The top drum of a pipette's counter follows the setting shaft, clicks twenty times a turn and drives the hundreds. 50,000 a year.

Heights z start at the top of the drum below. A fixed tube carries it, Ø14.60 at z 0 and Ø14.41 at its end, z 9.0. The shaft, Ø8.4 with two opposed splines 2.4 wide and 10 across, slides up and down through it and must turn it with little play.

A pinion stands 11.97 from the axis: eight teeth, module 0.63, tip radius 3.15, short teeth up to z 1.05 and long ones up to z 2.55, with 0.3 float. Once a turn it must make a quarter turn, midway between two clicks, and otherwise stay locked. Above the teeth, the pinion's hub and then the frame come to within 10.4 of the axis, beside the drum.

Two spring noses, rounded to R2 and 2.6 wide, press down at radius 8.3, 126° to each side of the pinion. Seated, they reach z 11.0 with 1.8 N each. The spring's flat part is at z 12.1. A window shows the drum's side up to z 9.5.

I hang the drum on the tube's end: a 2.6 mm web across its top rests there and also holds the spline hole. The hole leaves 0.05 beside each spline, about 1° of lost motion. Acetal, moulded, slides well on shaft and spring.

Twenty V-notches in the top face, 1 mm deep with 35° flanks, overlap at the noses' middle radius, so that they meet in crests and leave the noses almost nowhere to rest between clicks. Seated, they hold 2 × 1.8 × tan 35° × 8.3 = 21 N mm before friction.

At the foot, two carry teeth flank a 12° gap in a locking rim of R9.7. The teeth end flush with the rim, so they pass under the pinion's long teeth without butting. A carry takes 24° and a click 18°, so it can't finish within one click. The notches are set half a step from the gap, which shares the remainder, 3° on each side. Ticks on the Ø20.4 drum start at z 7.5, within the window.

The part in CadQuery (millimetres):

```python
"""Units ring."""

from math import acos, cos, pi, radians, sin, tan
import cadquery as cq

DRAFT = 0.6
SLOPE = tan(radians(DRAFT))
PLAY = 0.15
FIT = 0.1
CLOSE = 0.05
CLICKS = 20
WINDOW_Z = 41.5
WINDOW_H = 23
SHAFT_D = 8.4
SPLINE_D = 10
SPLINE_W = 2.4
MODULE = 0.63
RING_TEETH = 30
SHIFT = 0.2
BACKLASH = 0.05
LOCK_R = 9.7
RING_R, UNITS_H, THOUSANDS_H, WEB_T, TICK_L = 10.2, 11.6, 7, 2.6, 1.5
LEVEL, STAGE, END_PLAY = 1.5, 7.5, 0.2  # a row of teeth, ring to ring
NOTCH = 1
NOTCH_ANGLE = 35
NOSE_R = 8.3
FLOOR_Z = 29
JOURNAL_R = 7.45
HUNDREDS_Z = FLOOR_Z + THOUSANDS_H
UNITS_Z = HUNDREDS_Z + STAGE
TUBE_TOP = UNITS_Z + UNITS_H - WEB_T


def teeth(count, shift, tip_r, angles, height):
    """Root circle of an involute gear with a tooth at each of the angles."""
    pitch_r, pressure = MODULE * count / 2, radians(20)
    base_r, root_r = pitch_r * cos(pressure), pitch_r + (shift - 1.3) * MODULE

    def flank(r, side=1):
        roll = acos(min(base_r / r, 1))
        half = (pi / 2 + 2 * shift * tan(pressure) - BACKLASH / MODULE) / count + tan(pressure) - pressure - tan(roll) + roll
        return r * cos(half), side * r * sin(half)

    foot_r, middle_r = root_r - 0.3, (base_r + tip_r) / 2
    tooth = (
        cq.Workplane("XY")
        .moveTo(*flank(foot_r))
        .lineTo(*flank(base_r))
        .threePointArc(flank(middle_r), flank(tip_r))
        .threePointArc((tip_r, 0), flank(tip_r, -1))
        .threePointArc(flank(middle_r, -1), flank(base_r, -1))
        .lineTo(*flank(foot_r, -1))
        .close()
        .extrude(height)
    )
    gear = cq.Workplane("XY").circle(root_r).extrude(height)
    for angle in angles:
        gear = gear.union(tooth.rotate((0, 0, 0), (0, 0, 1), angle))
    return gear


def journal_r(z):
    return JOURNAL_R - (z - FLOOR_Z) * SLOPE


# A drum with a tick for each place; under it two carry teeth and a gap in the locking rim
half_pitch, foot = 180 // RING_TEETH, 2 * LEVEL
tick_z = WINDOW_Z + WINDOW_H / 2 - UNITS_Z - 0.5 - TICK_L
drum = (
    cq.Workplane("XZ")
    .polyline([(0, foot), (RING_R, foot), (RING_R - 0.1, UNITS_H), (0, UNITS_H)])
    .close()
    .revolve(360, (0, 0), (0, 1))
)
gap = (
    cq.Workplane("XY", origin=(0, 0, LEVEL))
    .polyline([(0, 0), *((RING_R, side * RING_R * tan(radians(half_pitch))) for side in (-1, 1))])
    .close()
    .extrude(LEVEL)
)
rim = cq.Workplane("XY", origin=(0, 0, LEVEL)).circle(LOCK_R).extrude(LEVEL).cut(gap)
# The carry teeth end flush with the rim, and so pass under the long tooth that rides on it
carry = teeth(RING_TEETH, -SHIFT, LOCK_R, (-half_pitch, half_pitch), foot - END_PLAY).translate((0, 0, END_PLAY))
ticks = (
    cq.Workplane("XY", origin=(0, 0, tick_z))
    .polarArray(RING_R, 180 / CLICKS, 360, CLICKS)
    .rect(0.55, 0.5)
    .extrude(UNITS_H - tick_z)
)
bore_h = min(UNITS_H, TUBE_TOP - UNITS_Z)
bore = cq.Workplane(obj=cq.Solid.makeCone(journal_r(UNITS_Z) + FIT, journal_r(UNITS_Z + bore_h) + FIT, bore_h))
ring = drum.union(rim).union(carry).cut(ticks).cut(bore)

# the shaft slides through on two splines
shaft = cq.Workplane("XY").circle(SHAFT_D / 2 + PLAY).extrude(UNITS_H)
splines = (
    cq.Workplane("XY")
    .rect(SPLINE_D + 2 * PLAY, SPLINE_W + 2 * CLOSE)
    .extrude(UNITS_H)
    .rotate((0, 0, 0), (0, 0, 1), -180 / CLICKS)
)
ring = ring.cut(shaft.union(splines))

notch = (  # each meets the next in a sharp crest, out to radius 9.1
    cq.Workplane("YZ", origin=(NOSE_R, 0, UNITS_H - NOTCH))
    .polyline([(0, 0), *((side * NOTCH / tan(radians(NOTCH_ANGLE)), NOTCH) for side in (1, -1))])
    .close()
    .extrude(RING_R - NOSE_R, both=True)
)
for i in range(CLICKS):
    ring = ring.cut(notch.rotate((0, 0, 0), (0, 0, 1), (i + 0.5) * 360 / CLICKS))

result = ring
```
